Spring clamps hold glass plates to a laboratory cell that runs with salt buffer. Each clamp has two polypropylene jaws, which rock on this pin when the user pinches them.

- The outer jaw has two cheeks, each 2.4 mm thick, with outer faces 59.7 mm apart and bores of 2.92 mm. The pin must stay fixed in them.
- The inner jaw has two arms just inside the cheeks, with bores of 3.2 mm. They must turn freely through 26°. The middle of each arm lies 3.2 mm from the middle of its cheek.
- The pin is pushed in from one end, through all four bores, as the last step of assembly. It may stand up to 0.5 mm proud at either end.
- A hard squeeze of 100 N, together with the spring, puts up to 150 N across the pin, half at each arm.
- It is splashed with buffer of pH 8 to 9, washed in detergent and dried in air.
- Four clamps a cell make 4,000 pins a year.

The pin has to hold fast in one jaw and let the other turn, using bores already set. A diameter of 3 mm does both: it is 0.08 mm tight in the cheeks and 0.2 mm loose in the arms.

Bending decides whether 3 mm is enough. Each end carries 75 N over 3.2 mm, so the stress is 75 × 3.2 / (π × 3³ / 32) = 91 MPa. Type 304 yields at about 205 MPa even when annealed. A 2 mm pin would reach 306 MPa.

Stainless steel also stands the buffer and the washing without a coating that the press fit could scrape off.

The pin is turned from drawn bar and cut to 60 mm, so it fills both cheeks and stands about 0.1 mm proud. A 0.3 mm chamfer brings each end down to 2.4 mm, which finds the 2.92 mm bores. One end is knurled to bite into its cheek. That end goes in last, so the knurl does not scrape the other bores.

CAD program (OpenSCAD, mm):

```openscad
// Pivot pin. The knurl that holds its upper end in the outer jaw's cheek is not drawn.

$fn = 96;

CLAMP_H = 60;
PIVOT_D = 3;
PIVOT_CHAMFER = 0.3;
profile = [
    [PIVOT_D / 2 - PIVOT_CHAMFER, 0],
    [PIVOT_D / 2, PIVOT_CHAMFER],
    [PIVOT_D / 2, CLAMP_H - PIVOT_CHAMFER],
    [PIVOT_D / 2 - PIVOT_CHAMFER, CLAMP_H]
];

rotate_extrude()
    polygon(concat([[0, 0]], profile, [[0, CLAMP_H]]));
```
